Two of these hold a moulded insulator inside a sheet-steel box, one standing on the floor and one hanging from the roof. That makes 3,000 a year of one part.

Datum: the floor's surface, below the middle of the insulator's screw pair. The insulator's flat face stands upright over the datum line. Its two M6 screws are 50 mm left and right, 40 mm up, and go into pressed-in nuts with an 8.7 mm shank. The insulator lies on one side of the face; the bracket must stay on the other, except close to the floor, where 30 mm under the insulator's side is free.

To the right, the end panel's flange lies on the floor from 50 mm outwards, and the panel itself stands at 68 mm. On the bracket's side of the face, live parts begin 75 mm up.

Plugging in pushes or pulls each bracket with 175 N, square to the face. Tightening the terminals adds 270 N sideways. The floor is 1.5 mm steel, painted after assembly.

An L of 3 mm S235, laser cut and bent once, does the job. It is spot welded to the floor or roof and powder coated with the box. The part is symmetrical, so the same piece turned over serves the roof.

The foot is 24 mm deep and 96 mm wide, which keeps it 2 mm clear of the end panel's flange. The upright is wider, 126 mm, but only from 18 mm up. There it passes over the flange and leaves 8.6 mm of metal outside each nut hole. It ends 54 mm above the floor, well short of the live parts.

The push sets the thickness. At 40 mm height, 175 N gives 175 x 40 / (96 x 3² / 6) = 49 MPa at the bend. The sideways load lies in the plane of the upright, where the bracket is far stiffer.

CAD program (FreeCAD, mm):

```python
"""Base bracket."""

import math

import FreeCAD as App
import Part
from FreeCAD import Vector

PLATE = 3  # the bracket's sheet, and its inside bend radius
CORNER_R = 5
BRACKET_W, BRACKET_H, BRACKET_NECK, BRACKET_HOLE, FOOT_W, FOOT_L = 126, 54, 18, 40, 96, 24
MOUNT_PITCH = 100
CLINCH = {5: (6.4, 8.7, 2), 6: (8.7, 11, 4)}  # shank, body, height


def bent(x, height, length, t, r):
    """Section of bent sheet at x, with inside radius r."""
    centre = Vector(x, r, t + r)
    diagonal = Vector(0, -math.sqrt(0.5), -math.sqrt(0.5))
    p = [
        Vector(x, -t, height),
        Vector(x, -t, t + r),
        Vector(x, r, 0),
        Vector(x, length, 0),
        Vector(x, length, t),
        Vector(x, r, t),
        Vector(x, 0, t + r),
        Vector(x, 0, height),
    ]
    edges = [
        Part.LineSegment(p[0], p[1]).toShape(),
        Part.Arc(p[1], centre + diagonal * (r + t), p[2]).toShape(),
        Part.LineSegment(p[2], p[3]).toShape(),
        Part.LineSegment(p[3], p[4]).toShape(),
        Part.LineSegment(p[4], p[5]).toShape(),
        Part.Arc(p[5], centre + diagonal * r, p[6]).toShape(),
        Part.LineSegment(p[6], p[7]).toShape(),
        Part.LineSegment(p[7], p[0]).toShape(),
    ]
    return Part.Face(Part.Wire(edges))


foot = bent(-FOOT_W / 2, BRACKET_H, FOOT_L, PLATE, PLATE).extrude(Vector(FOOT_W, 0, 0))

plate = Part.makeBox(BRACKET_W, PLATE, BRACKET_H - BRACKET_NECK, Vector(-BRACKET_W / 2, -PLATE, BRACKET_NECK))
corners = [e for e in plate.Edges if e.BoundBox.YLength > PLATE / 2]
plate = plate.makeFillet(CORNER_R, corners)

part = foot.fuse(plate).removeSplitter()

holes = [
    Part.makeCylinder(CLINCH[6][0] / 2, PLATE + 2, Vector(x, -PLATE - 1, BRACKET_HOLE), Vector(0, 1, 0))
    for x in (-MOUNT_PITCH / 2, MOUNT_PITCH / 2)
]
part = part.cut(holes)

result = part.removeSplitter()
Part.show(result)
```
